This piece closes the front of a hollow piston rod and passes its pull to a load cell. Lengths count from the rod's mouth.

- Rod: 39.95 mm outside. Inside, a 34 mm H8 bore 5 mm deep, then an M33 x 1.5 thread down to 21 mm.
- In front, a stud with an M16 x 1.5 thread, 20 mm long. Its 21 mm shoulder must seat 5 mm in front of the rod's mouth, square to the rod.
- During assembly a bush of 40 mm bore and a rod wiper are pushed over this piece onto the rod.
- Pull 2 kN, and 5 kN at the drive's limit.
- The joint to the rod is tightened to 50 N m with a spanner.
- Indoor use, 40 a year.

The stud has to stand square and central to the rod. Its shoulder squares it, so the seat in the recess and the collar's face on the rod are turned in one chucking with the pilot and both threads: from bar, with the recess outward, and parted off behind the M33 thread. A 33.96 mm pilot, 4 mm long, centres the piece. The M33 thread behind it only pulls.

The collar outside the rod is 8 mm long and 39.9 mm across, a little under the rod, so that bush and wiper pass over it without catching. Two flats 36 mm apart take the spanner for the 50 N m.

A recess 28 mm wide and 3 mm deep puts the stud's seat at the required place. The M16 thread runs right through, 25 mm, so the 20 mm stud always meets its shoulder first.

The thinnest ring lies between the relief of the outer thread, 30.6 mm, and the M16 thread. It has 534 mm², so 5 kN gives 9 MPa. Plain C45 is ample, and is blackened against rust.

The model, in FreeCAD:

```python
"""Rod end."""

import math
import FreeCAD as App
import Part
from FreeCAD import Vector

LEAD_IN = 0.5
FINE = 1.5  # pitch of all fine threads in the load train
PILOT_PLAY = 0.04
ROD_END_D = 39.9
ROD_END_T = 8
JOINT_PILOT, JOINT_PILOT_L, JOINT_THREAD, JOINT_L, RELIEF = 34, 4, 33, 20, 3  # both ends of the rod
ROD_END_FLATS = 36
ROD_RECESS, ROD_RECESS_DEPTH = 28, 3
CELL_THREAD = 16


def revolved(outline):
    """A solid of revolution about Z from (diameter, z) corners."""
    points = [Vector(d / 2, 0, z) for d, z in outline]
    face = Part.Face(Part.makePolygon(points + points[:1]))
    return face.revolve(Vector(0, 0, 0), Vector(0, 0, 1), 360)


def root(d, pitch=FINE):
    """The floor of a male thread's relief."""
    return round(d - 1.6 * pitch, 1)


def male_thread(d, shoulder, tip):
    """Corners of a fine male thread with its relief and chamfer, from the shoulder to the tip."""
    way = math.copysign(1, tip - shoulder)
    return [(root(d), shoulder), (root(d), shoulder + way * RELIEF), (d, shoulder + way * RELIEF), (d, tip - way), (d - 2, tip)]


def rod_spigot():
    """Corners of the pilot and thread that go into either end of the rod, from z = 0 up."""
    pilot = JOINT_PILOT - PILOT_PLAY
    return [(pilot, 0), (pilot, JOINT_PILOT_L - LEAD_IN), (pilot - 2 * LEAD_IN, JOINT_PILOT_L), *male_thread(JOINT_THREAD, JOINT_PILOT_L, JOINT_L)]


def spanner_flats(across, z0, z1):
    """What two flats on the x sides take from a round piece."""
    return [Part.makeBox(across, 2 * across, z1 - z0, Vector(x, -across, z0)) for x in (-1.5 * across, across / 2)]


floor = ROD_RECESS_DEPTH - ROD_END_T
end = revolved([(CELL_THREAD, floor), (ROD_RECESS, floor), (ROD_RECESS, -ROD_END_T), (ROD_END_D - 2, -ROD_END_T), (ROD_END_D, 1 - ROD_END_T), (ROD_END_D, 0), *rod_spigot(), (CELL_THREAD, JOINT_L)])
end = end.cut(spanner_flats(ROD_END_FLATS, -ROD_END_T, 0))

result = end
Part.show(result)
```
